A servo motor stands shaft down on a robot's turret and turns the swivel through a gear far below its flange. This part joins the two. Depths count down from the motor's mounting face.

- Motor shaft: 35 mm, ending at 79 mm, with a 10 mm key that stands 3 mm proud from 10 to 73 mm, and an M10 thread in its end.
- Driven gear: 74 teeth, module 2.5, 20°, teeth from 122 to 152 mm, axis 120 mm from the motor's.
- A needle bearing without inner ring, for a 65 mm shaft, sits from 53 to 78 mm, and shares the tooth load with the motor's own bearings. A 65 mm lip seal sits from 6 to 16 mm.
- The part is fitted to the motor first, then lowered through seal and bearing.
- Torque 28.6 N m, peak 72 N m, at up to 3,340 rpm, in grease.
- 300 a year.

The 120 mm centre distance leaves 96 − 74 = 22 teeth. Their tips measure 60 mm, so the toothed end passes through the 65 mm bearing with the motor. The teeth are 34 mm long and overlap the gear by 2 mm at each end.

I turn it from 42CrMo4 hardened and tempered to about 30 HRC and finish-hob the teeth, so no later quench moves them. At 72 N m the tooth force is 72/0.0275 = 2,600 N, and I estimate 600 MPa on the flanks against 760. A 46 mm waist above the teeth, below their root diameter, lets the hob run out.

The hub is 65 mm thick up to 5 mm under the motor's face. Needles and seal run straight on it, so those tracks are induction hardened and ground. Its 35 mm bore bottoms on the shaft's end. An M10 screw, sunk 11 mm into the toothed end, draws it tight, and a keyway carries the torque.

The keyway ends at 74 mm, 5 mm short of the bore's floor, and in a plain bore a slotting tool couldn't run out there. So the bore has a 44 mm groove from 74 to 79 mm. It clears the keyway's corners, which lie 42.6 mm across, and leaves a 10.5 mm wall under the needles. With only a 0.5 mm chamfer the hub's lower edge would still be 64 mm across and could nick the seal's lip on the way down, so the hub has a smooth taper to 61 mm over its last 5 mm.

CAD program (CadQuery, mm):

```python
"""Swivel pinion, upright along z. The motor's mounting face is at z = 402, so a depth d in the brief is z = 402 - d."""

import math
import cadquery as cq

CLEARANCE = {3: 3.4, 4: 4.5, 5: 5.5, 6: 6.6, 8: 9, 10: 11, 12: 13.5, 16: 17.5, 20: 22}
MAIN_SHAFT = 35
MAIN_SHAFT_L = 79
MAIN_KEY = 10
J1_MODULE = 2.5
J1_PINION_TEETH = 22
J1_GEAR_Z = 250
J1_GEAR_W = 30
J1_MOTOR_Z = 402
J1_HUB_D = 65


def polar(r, angle):
    return r * math.cos(math.radians(angle)), r * math.sin(math.radians(angle))


def half_tooth(module, teeth, backlash, r):
    """The half angle of a 20 degree involute tooth at a radius."""
    pitch, pressure = module * teeth / 2, math.radians(20)
    there = math.acos(min(pitch * math.cos(pressure) / r, 1))
    return (math.pi * module / 2 - backlash) / (2 * pitch) + math.tan(pressure) - pressure - math.tan(there) + there


def flank(module, teeth, backlash):
    """(radius, half angle of the tooth) from root to tip."""
    pitch = module * teeth / 2
    base, root, tip = pitch * math.cos(math.radians(20)), pitch - 1.25 * module, pitch + module
    low = max(base, root)
    radii = [root] * (root < base) + [low + (tip - low) * (k / 4) ** 1.5 for k in range(5)]
    return [(r, half_tooth(module, teeth, backlash, r)) for r in radii]


BACKLASH = 0.09


def tip(module, teeth):
    return module * (teeth + 2)


J1_SHAFT_END = J1_MOTOR_Z - MAIN_SHAFT_L
J1_PINION_SCREW_Z, J1_HUB_Z, J1_WAIST = J1_SHAFT_END - 64, J1_MOTOR_Z - 5, (46, 303)  # the waist lets the hob run out
J1_PINION_TEETH_Z = (J1_GEAR_Z - 2, J1_GEAR_Z + J1_GEAR_W + 2)
J1_HUB_LEAD, J1_KEY_GROOVE = (61, 5), (44, 5)  # diameter and length: the taper eases the hub through its seal, the groove lets the slotting tool run out
J1_PINION_KEYWAY = (J1_SHAFT_END + J1_KEY_GROOVE[1], J1_HUB_Z)
J1_PINION_TIP = tip(J1_MODULE, J1_PINION_TEETH)
CHAMFER = 0.5

# (diameter, z), both lines run upward
J1_PINION_OUTSIDE = [
    (J1_PINION_TIP - 2 * CHAMFER, J1_PINION_TEETH_Z[0]),
    (J1_PINION_TIP, J1_PINION_TEETH_Z[0] + CHAMFER),
    (J1_PINION_TIP, J1_PINION_TEETH_Z[1] - CHAMFER),
    (J1_PINION_TIP - 2 * CHAMFER, J1_PINION_TEETH_Z[1]),
    (J1_WAIST[0], J1_PINION_TEETH_Z[1]),
    J1_WAIST,
    (J1_HUB_LEAD[0], J1_WAIST[1]),
    (J1_HUB_D, J1_WAIST[1] + J1_HUB_LEAD[1]),
    (J1_HUB_D, J1_HUB_Z - CHAMFER),
    (J1_HUB_D - 2 * CHAMFER, J1_HUB_Z),
]
J1_PINION_INSIDE = [
    (20, J1_PINION_TEETH_Z[0]),
    (20, J1_PINION_SCREW_Z),
    (CLEARANCE[10], J1_PINION_SCREW_Z),
    (CLEARANCE[10], J1_SHAFT_END),
    (J1_KEY_GROOVE[0], J1_SHAFT_END),
    (J1_KEY_GROOVE[0], J1_PINION_KEYWAY[0]),
    (MAIN_SHAFT, J1_PINION_KEYWAY[0]),
    (MAIN_SHAFT, J1_HUB_Z - 0.5),
    (MAIN_SHAFT + 1, J1_HUB_Z),
]
MAIN_KEY_PROUD = 3

pinion = (
    cq.Workplane("XZ")
    .polyline([(d / 2, z) for d, z in J1_PINION_OUTSIDE + J1_PINION_INSIDE[::-1]])
    .close()
    .revolve(360, (0, 0, 0), (0, 1, 0))
)

# spur teeth: one tooth lies on +x
side = [polar(r, math.degrees(a) - 180 / J1_PINION_TEETH) for r, a in flank(J1_MODULE, J1_PINION_TEETH, BACKLASH)]
other = [(u, -v) for u, v in side]
gap = (
    cq.Workplane("XY", origin=(0, 0, J1_PINION_TEETH_Z[0] - 1))
    .moveTo(*side[1])
    .spline(side[2:], includeCurrent=True)
    .lineTo(side[-1][0] + 1, side[-1][1])
    .lineTo(other[-1][0] + 1, other[-1][1])
    .lineTo(*other[-1])
    .spline(other[-2:0:-1], includeCurrent=True)
    .lineTo(*other[0])
    .lineTo(*side[0])
    .close()
    .extrude(J1_PINION_TEETH_Z[1] - J1_PINION_TEETH_Z[0] + 2)
)
for k in range(J1_PINION_TEETH):
    pinion = pinion.cut(gap.rotate((0, 0, 0), (0, 0, 1), (k + 0.5) * 360 / J1_PINION_TEETH))

keyway = cq.Workplane("XY", origin=(0, 0, J1_PINION_KEYWAY[0] - 1)).box(
    MAIN_SHAFT / 2 + MAIN_KEY_PROUD + 0.2,
    MAIN_KEY,
    J1_PINION_KEYWAY[1] - J1_PINION_KEYWAY[0] + 2,
    centered=(False, True, False),
)

result = pinion.cut(keyway)
```
